Design the short axle that drives and carries one steered wheel of a dolly. Measure outward from the kingpin's axis.

- Drive: a 17 mm ball end of the drive shaft is centred at 0, with a 4 x 24 mm cross pin; its tip reaches 7.5 mm. It tilts up to 29 degrees.
- A rubber boot for a 24 mm seat has a bead 5 mm wide and 0.7 mm high, centred at 6 mm.
- Room around the axle: 32 mm diameter up to 10.5 mm, then 25.5 mm up to 13 mm.
- Bearings: two of 15 x 28 x 7, at 13 to 20 and 28 to 35 mm, with a spacer between.
- Wheel hub: 12 mm bore from 35 to 50 mm, with a 4 x 4 x 10 key centred at 43 mm. Wheel and washer end at 56.5 mm, then an M12 lock nut, 14.4 mm long.

Torque is 6 N m. In corners the tyre pushes 250 N sideways at 97.5 mm radius. 200 a year.

Cornering sizes this piece: 250 N x 97.5 mm = 24.4 N m of bending where the hub is keyed. The 12 mm shaft loses 2.5 mm to the key seat. Counted as a plain 9.5 mm bar, it sees 290 MPa, which calls for a heat-treatable steel. The bending also reverses with each turn of the wheel, so the steel must be used in its treated state. I turn it from quenched and tempered 42CrMo4 bar and blacken it.

The inner end is a 24 mm cup with a 17 mm bore. The bore's floor is at 9 mm, 1.5 mm beyond the ball's tip. At 29 degrees of tilt the ball's round flank swings to 8.5 mm, and 0.5 mm is left. A cross hole takes the joint pin, and a groove 5 mm wide and 0.7 mm deep holds the boot's bead.

An 18 mm collar touches only the inner ring of the first bearing. The 15 mm journal ends at 34.7 mm, 0.3 mm short of the second bearing's face. The nut therefore clamps wheel, hub, bearing rings and spacer against the collar, and not against a step in the shaft. The M12 thread runs from 51 to 74 mm, 3 mm past the nut.

The model, in CadQuery:

```python
"""Stub axle. From the kingpin outward: joint cup, bearing journal, keyed seat, M12"""

import math
import cadquery as cq

FIT = 0.03  # added to the cross hole, so that the joint pin slips in
KINGPIN_Y = 236
CUP_D = 24
CUP_BORE = 17
JOINT_PIN = 4
BOOT_GROOVE = (5, 0.7)
OUTER_COLLARS = (-6, 23.5)
HUB_BEARING, HUB_SPACER = 13, 8  # first bearing from the kingpin
HEX_KEY_Y = 279
BEARINGS = {6901: (12, 24, 6), 6902: (15, 28, 7), 6805: (25, 37, 7)}


def boot_groove(diameter, middle):
    """The step of a shaft in which a boot's bead lies."""
    width, depth = BOOT_GROOVE
    return (diameter - 2 * depth, middle - width / 2, middle + width / 2)


def keyseat(width, length, middle, shaft_d, depth):
    """DIN 6885 seat on the +X side of a shaft along Z."""
    floor = shaft_d / 2 - depth
    return cq.Workplane("YZ", origin=(floor, 0, middle)).slot2D(length, width, 90).extrude(shaft_d - floor)


STUB_SEAT = HUB_BEARING + 2 * BEARINGS[6902][2] + HUB_SPACER  # outer face of the outer bearing
STUB_END = 74
STUB_CENTRE = 3
WHEEL_KEY = (4, 7.8)

cup_r, bore_r, journal_r = CUP_D / 2, CUP_BORE / 2, BEARINGS[6902][0] / 2
groove_d, groove_start, groove_end = boot_groove(CUP_D, -OUTER_COLLARS[0])

profile = [
    # cup bore
    (0, 9),
    (bore_r, 9),
    (bore_r, -4.2),
    (bore_r + 0.8, -5),
    # joint cup with its boot groove
    (cup_r - 0.5, -5),
    (cup_r, -4.5),
    (cup_r, groove_start),
    (groove_d / 2, groove_start),
    (groove_d / 2, groove_end),
    (cup_r, groove_end),
    (cup_r, HUB_BEARING - 1.5),
    (cup_r - 0.5, HUB_BEARING - 1),
    # bearing shoulder and journal
    (9, HUB_BEARING - 1),
    (9, HUB_BEARING),
    (journal_r, HUB_BEARING),
    (journal_r, STUB_SEAT - 0.8),
    (journal_r - 0.5, STUB_SEAT - 0.3),
    # keyed seat and M12
    (6, STUB_SEAT - 0.3),
    (6, STUB_END - 1.2),
    (4.8, STUB_END),
    # centre hole
    (STUB_CENTRE / 2, STUB_END),
    (0, STUB_END - STUB_CENTRE * math.cos(math.radians(30))),
]

cross_hole = cq.Workplane("YZ").circle((JOINT_PIN + FIT) / 2).extrude(CUP_D, both=True)

result = (
    cq.Workplane("XZ")
    .polyline(profile)
    .close()
    .revolve(360, (0, 0, 0), (0, 1, 0))
    .cut(cross_hole)
    .cut(keyseat(WHEEL_KEY[0], 10, HEX_KEY_Y - KINGPIN_Y, 12, 2.5))
)
```
